- Two spring wires, 3 mm thick and painted, cross without touching in the cage of a rolling rover. This part ties them together there.
- Taking the crossing point as datum: the wires lie in parallel planes with centres 5.4 mm apart, each turned 10° from the part's long axis, in opposite senses: seen from either face, the nearer wire is turned clockwise.
- Both are straight for 27 mm either side of the crossing.
- The joint must hold the angle between the wires, because that braces the cage.
- One technician fits them by hand, one wire after the other, and needs both hands free before the joint is made permanent.
- To free a wire later, the part may be cut off.
- Sun, sand, 0 to 45 °C.
- The cage is rolled by the wind, so weight counts.
- 130 a year, with no money for a mould.

To hold an angle, a clip needs length along each wire. I use 50 mm of the 54 mm that is straight. One groove in each face, turned 10° each way, gives a bow-tie shape with a 9 mm waist, so there is little material where the wires run close together.

The grooves are 3.2 mm wide, which leaves room for epoxy round a 3 mm wire. The wire is rubbed bare there first, since epoxy on paint holds no better than the paint does. Their floors are 2.2 mm apart at the crossing. Walls are 1.5 mm and the clip is 10 mm thick.

The glue needs something to hold the wire while it cures. At both ends of each groove a 1 mm slit, 14 mm long, frees the outer wall as a prong. Its barb narrows the mouth to 2.7 mm, so the wire pushes the prong aside by 0.3 mm and snaps in. The strain stays under 1 %, which nylon takes easily.

Sintered PA12 needs no mould. The clips are printed lying flat, so that the prongs bend within the layers and not across them.

The part in CadQuery (millimetres):

```python
"""Shoulder clip."""

import math
import cadquery as cq

WIRE = 3
SHOULDER_SLANT = 10
BARB = 0.4  # of every catch
CLIP_L, CLIP_WAIST, CLIP_WALL, CLIP_HALF = 50, 9, 1.5, 5
CLIP_WEB, CLIP_GROOVE = 2.4, WIRE + 0.2  # between the two wires; the groove leaves room for glue
CLIP_LAYER = (CLIP_WEB + WIRE) / 2
PRONG_L, PRONG_SLIT, PRONG_TIP = 14, 1, 3
slant = SHOULDER_SLANT

rail = CLIP_GROOVE + 2 * CLIP_WALL
end = CLIP_L / 2 * math.tan(math.radians(slant)) + rail / 2
side = [(CLIP_L / 2, end), (0, CLIP_WAIST / 2), (-CLIP_L / 2, end)]
clip = (
    cq.Workplane("XY", origin=(0, 0, -CLIP_HALF))
    .polyline(side + [(-x, -y) for x, y in side])
    .close()
    .extrude(2 * CLIP_HALF)
    .edges("|Z")
    .fillet(1)
)

section = (
    cq.Workplane("YZ")
    .pushPoints([(s * (CLIP_L + rail) / 4, (CLIP_WEB + CLIP_HALF) / 2) for s in (-1, 1)])
    .rect((CLIP_L - rail) / 2, CLIP_HALF)
    .extrude(CLIP_L, both=True)
)
groove = (
    cq.Workplane("YZ")
    .pushPoints([(0, CLIP_LAYER + CLIP_HALF / 2)])
    .slot2D(CLIP_HALF + CLIP_GROOVE, CLIP_GROOVE, 90)
    .extrude(CLIP_L, both=True)
)
tip = cq.Workplane("YZ", origin=(CLIP_L / 2, 0, 0))
catch = (
    tip.pushPoints([(BARB - WIRE / 2 - 1, CLIP_HALF - 1)])
    .polygon(6, 2)
    .extrude(-PRONG_TIP)
)
slit = (
    cq.Workplane("YZ", origin=(CLIP_L / 2, 0, 0))
    .rect(PRONG_SLIT, 2 * CLIP_LAYER)
    .extrude(PRONG_L, both=True)
)


def place(tool, flip, turn=0):
    return tool.rotate((0, 0, 0), (0, 0, 1), turn - slant).rotate((0, 0, 0), (1, 0, 0), flip)


for flip in (0, 180):
    clip = clip.cut(place(section, flip)).cut(place(groove, flip))
    for turn in (0, 180):
        clip = clip.union(place(catch, flip, turn)).cut(place(slit, flip, turn))

result = clip
```
